Under each side of the crusher's adjusting block we need a shelf for a locking wedge, which holds the block up against a guide. Datums: the rear wall's face, the side plate's inner face and the block's flat sole.

The block's side wing lies 58 to 273 mm forward of the wall, and moves 38 mm back and 48 mm forward. The wedge is 200 mm long and 76.2 mm wide, centred 63.5 mm from the side plate. Its top is flat against the sole. Its underside slopes at 1:20, from 60 mm thick at the rear end, 73 mm off the wall, to 70 mm in front.

Disc springs draw it rearward with 12 kN. With friction of 0.15 on both faces it presses with 12 / (0.05 + 0.30) = 34 kN. No crushing force comes here.

The shelf may end up 3 mm high or low. At assembly the block must drop by over 30 mm to pass under a stop. Dusty; 40 a year.

The shelf is a bracket in the corner between side plate and rear wall, with a sloping track in it. I saw it from S355 flat bar, 127 x 101.6 mm and 393 mm long, and mill the track before welding it in, while it is easy to hold.

The track rises 1:20 toward the rear wall, so the wedge climbs as its springs draw it back. Sixty millimetres of travel changes its height by 3 mm, which takes up the welding error. The track is 76.8 mm wide, 0.6 mm more than the wedge, and its walls keep the wedge straight.

The shelf's top lies 40 mm under the sole. That lets the block down far enough to pass its stop, with 10 mm to spare.

The track is 36 mm deep in front and 16 mm at the wall, so at least 65 mm of steel remains below it. That is ample for 34 kN.

CAD program (OpenSCAD, mm):

```openscad
// Block shelf. x points to the rear wall and z up; the origin lies 453 mm forward of the wall's face,
// 63.5 mm from the side plate's inner face and 160 mm above the block's sole.

$fn = 96;

SHIM_T = 9.53;
BED_DEPTH = 5;
BLOCK_SOLE = -160;
BLOCK_BACK = 420;
SHIMS = 4;
SETTING = SHIMS * SHIM_T;
SHELF_X = 60;
SHELF_T = 101.6;
SHELF_DROP = 40;
GUIDE_W = 127;
LOCK_X = 380;
LOCK_W = 76.2;
LOCK_T = 60;
LOCK_SLOPE = 1 / 20;
LOCK_TRACK = LOCK_W + 0.6;
WAYS_END = BLOCK_BACK + SETTING - BED_DEPTH;
eps = 0.01;

function lock_floor(x) = BLOCK_SOLE - LOCK_T + (x - LOCK_X) * LOCK_SLOPE;

// The room for a locking wedge between the block's sole and the track's floor, from x0 to x1.
module lock_track(x0, x1) {
    rotate([90, 0, 0])
        linear_extrude(LOCK_TRACK, center = true)
            polygon([
                [x0, lock_floor(x0)],
                [x1, lock_floor(x1)],
                [x1, BLOCK_SOLE],
                [x0, BLOCK_SOLE]
            ]);
}

module shelf() {
    difference() {
        translate([SHELF_X, -GUIDE_W / 2, BLOCK_SOLE - SHELF_DROP - SHELF_T])
            cube([WAYS_END - SHELF_X, GUIDE_W, SHELF_T]);
        lock_track(SHELF_X - eps, WAYS_END + eps);
    }
}

shelf();
```
